A robot's fourth axis needs a hollow shaft that carries a belt pulley's torque, 2.6 N m at peak and up to 2750 rpm, forward to a reducer's input while a cable sleeve 53 mm across runs through its middle. With z 0 at the reducer's input hub (80 across, six M3 threads on 72), a 60 × 78 × 10 ball bearing sits from z 150 to 160 and a pulley of 60 mm bore from z 160 to 183, with two M4 set screws at z 166, 90° apart. Around it there is a bore of 88 at the hub and a fixed tube of 79 from z 8 on; it runs dry inside a closed housing, and we make 400 a year.

The sleeve sets the bore: 55 mm leaves 1 mm all round. The bearing sets the outside at 60, so the wall under the pulley is only 2.5 mm. That is ample, as 2.6 N m gives well under 1 MPa of shear in such a wide tube. Between the ends the outside grows to 63, which makes the wall 4 mm and gives the bearing a 1.5 mm shoulder.

Steel C45, turned and bored from heavy tube, keeps the thin ends round and gives the bearing a hard seat. The journal is 60.01 for a light press. Behind it the seat drops to 59.96, so bearing and pulley slide on from the rear.

At the front an 84 mm flange takes six M3 screws. Its 1.5 mm rim fits over the 80 mm hub and centres the shaft. Two flats, 0.6 deep and 8 long, receive the set screws, so burrs can't lock the pulley on.

The model, in FreeCAD:

```python
"""J4 shaft."""

import FreeCAD as App
import Part
from FreeCAD import Vector
from math import cos, radians, sin

CLEAR = {3: 3.4, 4: 4.5, 5: 5.5, 6: 6.6, 8: 9, 10: 11, 12: 13.5}
LEAD_IN = 0.5
FIT = 0.04  # what comes off a spigot that enters an H7 seat
Z = Vector(0, 0, 1)


def polar(r, angle):
    return r * cos(radians(angle)), r * sin(radians(angle))


def ring(pcd, count, start=0):
    return [polar(pcd / 2, start + 360 * k / count) for k in range(count)]


SW32_BORE = 55
SW32_WAVE_HOLES = ring(72, 6)
SW32_HUB = (80, 9)
PULLEY_BOSS, PULLEY_FLANGE, PULLEY_FACE = 1, 1.5, 10.5
PULLEY_LENGTH = PULLEY_BOSS + PULLEY_FLANGE + PULLEY_FACE
J4_REAR = 84
J4_FRONT = 255
J4_UNIT_X = J4_FRONT - 2
J4_PULLEY_X = 74  # where the motor's pulley begins, at the other end of the belt: z 170 on this shaft, as x runs forward and z back


def turned(points):
    """A round piece about the z axis from its half section: points (diameter, height)."""
    corners = [Vector(d / 2, 0, z) for d, z in points]
    return Part.Face(Part.makePolygon(corners + corners[:1])).revolve(Vector(0, 0, 0), Z, 360)


def chamfered(steps, bore=0, c=LEAD_IN):
    """Half section of a shaft from steps (diameter, from, to), with a lead-in at each end and at each shoulder that rises by more than c + 0.25."""
    points = []
    for k, (d, start, end) in enumerate(steps):
        before, after = steps[k - 1][0] if k else bore, steps[k + 1][0] if k + 1 < len(steps) else bore
        points += [(d - 2 * c, start), (d, start + c)] if d - before > 2 * c + 0.5 else [(d, start)]
        points += [(d, end - c), (d - 2 * c, end)] if d - after > 2 * c + 0.5 else [(d, end)]
    return [(bore, steps[0][1]), *points, (bore, steps[-1][2])]


J4_JOURNAL = 60
J4_WAVE_X = J4_UNIT_X - SW32_HUB[1]
J4_SHAFT_LENGTH, J4_SHAFT_BORE, J4_SHAFT_FLAT = J4_WAVE_X - J4_PULLEY_X + PULLEY_LENGTH, SW32_BORE, 0.6
J4_SHOULDER = J4_WAVE_X - J4_REAR - 10
J4_SHAFT_STEPS = [(SW32_HUB[0] + 4, -1.5, 5), (63, 5, J4_SHOULDER), (J4_JOURNAL + 0.01, J4_SHOULDER, J4_SHOULDER + 10), (J4_JOURNAL - FIT, J4_SHOULDER + 10, J4_SHAFT_LENGTH)]
J4_FLAT_FROM = J4_WAVE_X - J4_REAR + 2

part = turned(chamfered(J4_SHAFT_STEPS, J4_SHAFT_BORE))
part = part.cut(Part.makeCylinder(SW32_HUB[0] / 2, 2, Vector(0, 0, -2)))
edge = J4_JOURNAL / 2 - J4_SHAFT_FLAT
part = part.cut(Part.makeBox(40 - edge, 18, 8, Vector(edge, -9, J4_FLAT_FROM)))
part = part.cut(Part.makeBox(18, 40 - edge, 8, Vector(-9, edge, J4_FLAT_FROM)))
for x, y in SW32_WAVE_HOLES:
    part = part.cut(Part.makeCylinder(CLEAR[3] / 2, 5, Vector(x, y, 0)))

result = part.removeSplitter()
Part.show(result)
```
